This is the bottom deck of a four-rotor camera drone. The arms lie on it and cargo hangs from it. Datum: centre line, midway between front and rear motors, nose toward -y, in mm.

- M3 screws locate the arms at (±36.1, -83.2), (±15.2, -81.0), (±35.7, 8.2) and (±15.2, -12.3). A motor lifts up to 25 N, as far as 122 mm beyond its outer screw.
- Two nose posts take M3 screws at (±14.5, -134).
- Two camera brackets have tabs 2 thick and 7 long, centred at (±10.5, -118), with their length along y.
- A key must reach M3 screws above at (±15.25, -56.75) and (±15.25, -26.25). A cable tie above (±6.8, -73.3) is threaded from below.
- A 25 mm strap, centred on y -41.5, carries 1.2 kg at 3 g: 35 N.
- 2,000 a year. We have no carbon sheet.

The plate has to place four arms exactly and hang 35 N from a strap, so it is one flat piece of 3 mm 6061-T6, routed, tumbled and anodised. Lobes reach out to the outer arm screws; between them the plate draws in to 57 mm.

The eight arm holes are 3.1 mm, because these screws locate the arms. The nose and key holes are 3.2 mm.

A slot of 37 x 3 mm along each side takes the strap and leaves it 12 mm to shift. The rim outside it is 3 mm wide. With half the load at mid-span it sees 17.5 x 37 / 8 / 4.5 = 18 MPa, far below yield.

The tab slots are 7.07 x 2.07 mm. Their corner reliefs lie in the long sides, so the square ends still bear on the tabs. The cable tie is turned back up through an 18 x 9 mm window. Two more openings lighten the nose.

The model, in FreeCAD:

```python
"""Lower plate."""

import math
import FreeCAD as App
import Part
from FreeCAD import Vector

PLATE_T = 3
CHEEK_T = 2
FRONT_MOTOR, FRONT_SWEEP, FRONT_BOLTS = (143.5, -94.5), -6, (108, 129)
REAR_MOTOR, REAR_SWEEP, REAR_BOLTS = (122, 94.5), 45, (122, 151)
M3_CLEAR = 3.2
M3_CLOSE = 3.1
NOSE_POST = (14.5, -134)
STACK_Y, STACK_PITCH = -41.5, 30.5  # standard 30.5 x 30.5 M3 board pattern
LOWER_HALF, SIDE_SLOT_X, SIDE_SLOT_W, SIDE_SLOT_L = 28.5, 24, 3, 37  # the lower plate between the arms, and its slots for a cargo strap
CAMERA_W = 19
TAB_Y = -118
TAB_L = 7
TAB_PLAY = 0.07
RELIEF_D = 1.8
TIE_Y = -73.3


def along_arm(motor, sweep, inward):
    return motor[0] - inward * math.cos(math.radians(sweep)), motor[1] - inward * math.sin(math.radians(sweep))


def pairs(*points):
    return [(side * x, y) for x, y in points for side in (-1, 1)]


def square(pitch, y=0):
    return pairs((pitch / 2, y - pitch / 2), (pitch / 2, y + pitch / 2))


OUTER_BOLTS = pairs(along_arm(FRONT_MOTOR, FRONT_SWEEP, FRONT_BOLTS[0]), along_arm(REAR_MOTOR, REAR_SWEEP, REAR_BOLTS[0]))
INNER_BOLTS = pairs(along_arm(FRONT_MOTOR, FRONT_SWEEP, FRONT_BOLTS[1]), along_arm(REAR_MOTOR, REAR_SWEEP, REAR_BOLTS[1]))
STACK_BOLTS = square(STACK_PITCH, STACK_Y)
CHEEK_X = (CAMERA_W + CHEEK_T) / 2


def prism(arcs):
    """A solid of the plate's thickness, from arcs (start, middle, end) joined by straight lines."""
    edges = []
    for (start, middle, end), following in zip(arcs, [*arcs[1:], arcs[0]]):
        edges.append(Part.Arc(start, middle, end).toShape())
        edges.append(Part.makeLine(end, following[0]))
    return Part.Face(Part.Wire(edges)).extrude(Vector(0, 0, PLATE_T))


def outline(corners):
    """A solid from corners (x, y, radius)."""
    arcs = []
    for before, (x, y, r), after in zip([corners[-1], *corners], corners, [*corners[1:], corners[0]]):
        at = Vector(x, y, 0)
        a = (Vector(before[0], before[1], 0) - at).normalize()
        b = (Vector(after[0], after[1], 0) - at).normalize()
        half = a.getAngle(b) / 2
        arcs.append((at + a * (r / math.tan(half)), at + (a + b).normalize() * (r / math.sin(half) - r), at + b * (r / math.tan(half))))
    return prism(arcs)


def both_sides(half):
    """The corners of a shape that is symmetric about x = 0, from those of its left half."""
    return [*half, *((-x, y, r) for x, y, r in reversed(half) if x)]


def strap_slot(x, y):
    r, h = SIDE_SLOT_W / 2, (SIDE_SLOT_L - SIDE_SLOT_W) / 2
    return prism([
        (Vector(x + r, y + h, 0), Vector(x, y + h + r, 0), Vector(x - r, y + h, 0)),
        (Vector(x - r, y - h, 0), Vector(x, y - h - r, 0), Vector(x + r, y - h, 0)),
    ])


def tab_slot(x, y):
    """Square-ended slot for a camera plate's tab. The cutter's reliefs lie in the long sides, so that the ends bear."""
    w, h = (CHEEK_T + TAB_PLAY) / 2, (TAB_L + TAB_PLAY) / 2
    r = RELIEF_D / 2
    arcs = [
        ((w, -h), (w + r, -h + r), (w, -h + 2 * r)),
        ((w, h - 2 * r), (w + r, h - r), (w, h)),
        ((-w, h), (-w - r, h - r), (-w, h - 2 * r)),
        ((-w, -h + 2 * r), (-w - r, -h + r), (-w, -h)),
    ]
    return prism([tuple(Vector(x + dx, y + dy, 0) for dx, dy in arc) for arc in arcs])


def hole(x, y, diameter):
    return Part.makeCylinder(diameter / 2, PLATE_T, Vector(x, y, 0))


plate = outline(both_sides([(0, -135, 20), (15, -139.5, 4), (19, -134, 5), (19, -91, 3), (41.5, -90, 5.5), (42, -77, 5.5), (LOWER_HALF, -72, 9),
                            (LOWER_HALF, -8, 12), (43.5, 8.5, 5), (36, 16, 5), (20, 0, 10)]))
cuts = [
    outline(both_sides([(7, -129, 2.5), (5, -112, 2.5)])),  # window under the lens
    outline(both_sides([(0, -107, 2), (6.4, -99, 2), (0, -91, 2)])),  # lightening window
    outline(both_sides([(9, TIE_Y + 2 - 4.5, 3), (9, TIE_Y + 2 + 4.5, 3)])),  # the lead tie is turned through this window
]
cuts += [strap_slot(x, y) for x, y in pairs((SIDE_SLOT_X, STACK_Y))]
cuts += [tab_slot(x, y) for x, y in pairs((CHEEK_X, TAB_Y))]
cuts += [hole(x, y, M3_CLOSE) for x, y in OUTER_BOLTS + INNER_BOLTS]
cuts += [hole(x, y, M3_CLEAR) for x, y in pairs(NOSE_POST) + STACK_BOLTS]  # the last four admit a key to the stack screws

result = plate.cut(cuts)
Part.show(result)
```
